The fixed half of a contactor's DC magnet. It pulls in an armature that closes the main contacts, and must let it go when the coil is off. Distances run back from the plane of the pole faces.

- Armature: three flat faces 16 mm deep, one 20 mm wide in the middle and one 10.5 mm wide each side, the outer edges 58 mm apart. It starts 5.5 mm away.
- Coil bobbin: bore 16.4 x 20.4 mm at its narrowest, 36 mm long outside in the direction of the 58 mm, lying from 0.5 to 29.5 mm back.
- Seat: a nest 58.4 x 16.4 mm with its floor 37.5 mm back. A soft cushion needs at least 1.5 mm of that.
- At least 1,190 ampere-turns must pull 3.45 N at the full gap.
- Closed, springs push the armature off with about 28 N.
- The faces take the closing blow.
- 60,000 a year.

The pull at the open gap sets the pole faces. Two gaps in series, 5.5 mm at the outer faces and 5.65 mm at the centre one, which is ground short, give μ0 × 1,190 / 0.01115 = 0.134 T, and over 656 mm² of face that is about 4.7 N before leakage, against 3.45 N.

So I make an E with a 20 mm centre leg and 10.5 mm outer legs, 16 mm deep. The yoke can be thinner than the legs. With the gap open, each side of it carries half the centre face's flux, 21 µWb, and what leaks across its window, about μ0 × 1,190 × 0.016 × 0.0295 / (2 × 0.0085) = 42 µWb. Through 6 x 16 mm that is about 0.66 T, well below the 1.5 T or so where the steel begins to saturate. The windows are 8.5 mm wide, which leaves 0.5 mm beside the bobbin. At 35.5 mm high the core leaves 2 mm for the cushion.

It is stacked from 32 stamped sheets of 0.5 mm electrical steel, all with one outline, so one die makes it. Loose, the sheets would slip past one another in grinding and under the closing blow. So the die also presses five interlocks 2 mm across and 0.3 mm deep, one in each leg, 5 mm back from the plane of the pole faces, and one at each end of the yoke. Each sheet's buttons sit in the hollows of the next. The end sheet is pierced through instead, so that nothing stands out towards the bobbin or the nest. All five lie clear of the yoke's stretches beside the windows, so the 0.66 T there stands. The pole faces are ground, the centre one 0.15 mm short. That gap stays when the outer faces touch, and weakens the remanence that would hold the armature.

The part in FreeCAD (millimetres):

```python
"""Core. The centre leg is ground short, so that the magnet lets go.
Drawn with the yoke's back at z = 0 and the outer pole faces at z = 35.5, so a distance back from the pole faces is 35.5 - z.
CORE_BACK and POLE_FACE are heights above the contactor's mounting panel; only their difference counts here."""

import FreeCAD as App
import Part
from FreeCAD import Vector

STACK = 16
CORE_Y = 29
CENTRE_LEG = 20
OUTER_LEG = 10.5
YOKE = 6
RESIDUAL_GAP = 0.15
CORE_BACK = 9
POLE_FACE = 44.5
LAMINATION = 0.5  # thickness of one sheet
INTERLOCK_D = 2
INTERLOCK_PRESS = 0.3  # how far each button is pressed out of its sheet
INTERLOCK_BACK = 5  # from the pole faces, clear of the grinding


def mirrored(half):
    """An outline from its right half."""
    return half + [(-y, z) for y, z in reversed(half)]


def prism(outline, start, end):
    """Extrudes an outline in the YZ plane from x = start to x = end."""
    points = [Vector(start, y, z) for y, z in outline]
    face = Part.Face(Part.makePolygon(points + points[:1]))
    return face.extrude(Vector(end - start, 0, 0))


def e_section(height, yoke, centre_short=0):
    inner, leg = CORE_Y - OUTER_LEG, CENTRE_LEG / 2
    return mirrored([(CORE_Y, 0), (CORE_Y, height), (inner, height), (inner, yoke), (leg, yoke), (leg, height - centre_short)])


stock = 0

core = prism(e_section(POLE_FACE - CORE_BACK + stock, YOKE, 0 if stock else RESIDUAL_GAP), -STACK / 2, STACK / 2)

# Interlocks: one end of the stack shows the pressed hollows, the other the pierced sheet with its neighbour's buttons in it
side, top = CORE_Y - OUTER_LEG / 2, POLE_FACE - CORE_BACK - INTERLOCK_BACK
for y, z in [(-side, top), (0, top), (side, top), (-side, YOKE / 2), (side, YOKE / 2)]:
    core = core.cut(Part.makeCylinder(INTERLOCK_D / 2, INTERLOCK_PRESS, Vector(-STACK / 2, y, z), Vector(1, 0, 0)))
    core = core.cut(Part.makeCylinder(INTERLOCK_D / 2, LAMINATION - INTERLOCK_PRESS, Vector(STACK / 2, y, z), Vector(-1, 0, 0)))

result = core
Part.show(result)
```
